- Fixed half of the pivot for a swinging bracket that holds up a table leaf. Two per table, 240 a year.
- Datum: the upright pivot axis, 60 mm below the tabletop's underside; y is outward.
- Bracket: two knuckles of 12 mm radius, at z = -36 to -12.5 and 12 to 35.5. Its arm starts 13 mm from the axis and swings from along +x to straight out.
- Pin: steel, 8 x 110 mm. It must come out for repair once the tabletop is off.
- An apron 20 mm thick lies behind, its face at y = -12.5. Its four 4 mm screws arrive at x = -290 and -50, z = -10 and 30, and reach 20 mm past that face.
- A leg stands at x = -347, with its outer face at y = 14.5.
- Load: 180 N downward on the open bracket, 173.5 mm from the axis.

The open bracket puts 180 x 173.5 / 48 = 650 N on each of its knuckles, pushing across this rail. I choose beech with the grain along the rail, 25 mm thick and 120 mm high, with three knuckles 24 mm high. Even with all 650 N on one of them, bending at its root is 650 x 12.5 / 2500 = 3.3 MPa.

The gaps are cut 12.5 mm back from the axis, which clears the bracket's round knuckles by 0.5 mm. The end is rounded to 12 mm.

The pin's hole is 7.9 mm for a tight fit. It stops on a step 10 mm above the bottom, and a 4 mm hole runs on through, so the pin can be punched out upward.

The back runs almost to the leg, for a long glue face. Screw pilots 20 mm deep leave 5 mm at the front. The piece is sawn, routed on end and drilled in a jig.

CAD program (CadQuery, mm):

```python
"""Knuckle rail. The pivot is the z axis, and +y is outward. The pin stands on a step, and is punched out from below."""

import cadquery as cq

LEG = 54
LEG_Y = 374
SIDE_SPAN = 2 * LEG_Y - LEG
KNUCKLE_T, KNUCKLE_H, FINGERS, PLAY = 25, 120, 5, 0.5
BRACKET_T = 24
PIVOT_L = 110
PIVOT_TIGHT = 7.9
PUNCH_D = 4
FINGER, NOSE_R = KNUCKLE_H / FINGERS, BRACKET_T / 2
RAIL_GAPS = (-FINGER, FINGER)
RAIL_FLOOR = BRACKET_T / 2 + PLAY
STRIP_L = SIDE_SPAN - 2 * PLAY  # what lies between the legs stops short of them
KNUCKLE_SCREWS = [(x, z) for x in (-290, -50) for z in (-10, 30)]
PILOT_D = 2.8
RAIL_PILOT_DEEP = 20

rail = (
    cq.Workplane("XY", origin=(-STRIP_L / 2, 0, 0))
    .box(STRIP_L / 2 + NOSE_R, KNUCKLE_T, KNUCKLE_H, centered=(False, True, True))
    .edges("|Z and >X")
    .fillet(NOSE_R)
)

gaps = (
    cq.Workplane("XY")
    .pushPoints([(0, 0, z) for z in RAIL_GAPS])
    .box(2 * RAIL_FLOOR, KNUCKLE_T, FINGER)
)
rail = rail.cut(gaps)

rail = (
    rail.copyWorkplane(cq.Workplane("XY", origin=(0, 0, KNUCKLE_H / 2)))
    .pushPoints([(0, 0)])
    .hole(PIVOT_TIGHT, PIVOT_L)
    .copyWorkplane(cq.Workplane("XY", origin=(0, 0, KNUCKLE_H / 2 - PIVOT_L)))
    .pushPoints([(0, 0)])
    .cskHole(PUNCH_D, PIVOT_TIGHT, 118)
    .copyWorkplane(cq.Workplane("XZ", origin=(0, -KNUCKLE_T / 2, 0)))
    .pushPoints(KNUCKLE_SCREWS)
    .hole(PILOT_D, RAIL_PILOT_DEEP)
)

result = rail
```
